On a split ring that clamps an 18 mm pipe, this piece takes the thread of the closing screw. It is fixed to the outside of the upper half for good.

Use the pipe's axis as datum, with the slit's mid-plane horizontal through it. The half's outer wall has a radius of 10.95 mm, is 14 mm wide and starts 0.87 mm above the mid-plane. The screw, M3.5 x 0.6, runs vertically 13.5 mm to the side of the axis, midway along the ring, and reaches up to 9.2 mm past the slit's upper edge.

The underside must be flat, 0.75 mm above the mid-plane, because a like face below meets it when the ring is shut with no pipe inside. The screw pulls down with up to 357 N. Visible, handled with wet fingers. 5,000 a year.

A brazed seat must carry a pull that acts about 3 mm outside it, so it needs height. I make the lug 4.5 mm high and 6 mm wide, at full width right up to the ring. The bending is 357 N x 3 mm over 6 x 4.5² / 6 = 20 mm³, or about 53 MPa, with 13 MPa of shear. Silver braze breaks at over 300.

The same height gives 7.5 turns of thread. The outer end is rounded about the screw, with 1.25 mm of wall.

It is milled from free-cutting brass, C360, with a saddle of 11.05 mm radius that leaves 0.1 mm for the braze. The wall between thread and saddle is thinnest at the slit, about 0.7 mm. So the blank gets only a pilot hole, and the thread is tapped after brazing, true to the ring and clean of braze. The top edge is chamfered by 0.3 mm.

CAD program (FreeCAD, mm):

```python
"""Tapped lug.

The origin is on the screw's axis, in the underside, 0.75 mm above the slit's mid-plane.
Z runs up; the pipe's axis runs along x, 13.5 mm away at +y.
"""

import FreeCAD as App
import Part
from FreeCAD import Vector

PIPE_D = 18  # standard face: trombone mouthpiece receiver
LINER_T, LINER_SQUEEZE = 0.5, 0.05
RING_W = 14
RING_T = 1.5
RING_IN = PIPE_D / 2 + LINER_T - LINER_SQUEEZE
RING_OUT = RING_IN + RING_T
SLIT = 1.5  # between the lugs before tightening: take-up for the tolerances of pipe, liner and ring
SADDLE_R = RING_OUT + 0.1  # the lug sits on the ring with a gap for the braze
THREAD_D = 3.5
SCREW_Y = 13.5
LUG_D, LUG_H, LUG_CHAMFER = 6, 4.5, 0.3
bore = THREAD_D

saddle = Part.makeCylinder(
    SADDLE_R, RING_W, Vector(-RING_W / 2, SCREW_Y, -SLIT / 2), Vector(1, 0, 0)
)

r = LUG_D / 2
nose = Part.Arc(Vector(-r, 0, 0), Vector(0, -r, 0), Vector(r, 0, 0)).toShape()
sides = Part.makePolygon(
    [Vector(r, 0, 0), Vector(r, LUG_D, 0), Vector(-r, LUG_D, 0), Vector(-r, 0, 0)]
)
outline = Part.Wire([nose] + sides.Edges)

barrel = Part.Face(outline).extrude(Vector(0, 0, LUG_H))
top = max(barrel.Faces, key=lambda f: f.CenterOfMass.z)
barrel = barrel.makeChamfer(LUG_CHAMFER, top.Edges)
barrel = barrel.cut(Part.makeCylinder(bore / 2, LUG_H))
barrel = barrel.cut(saddle)

result = barrel
Part.show(result)
```
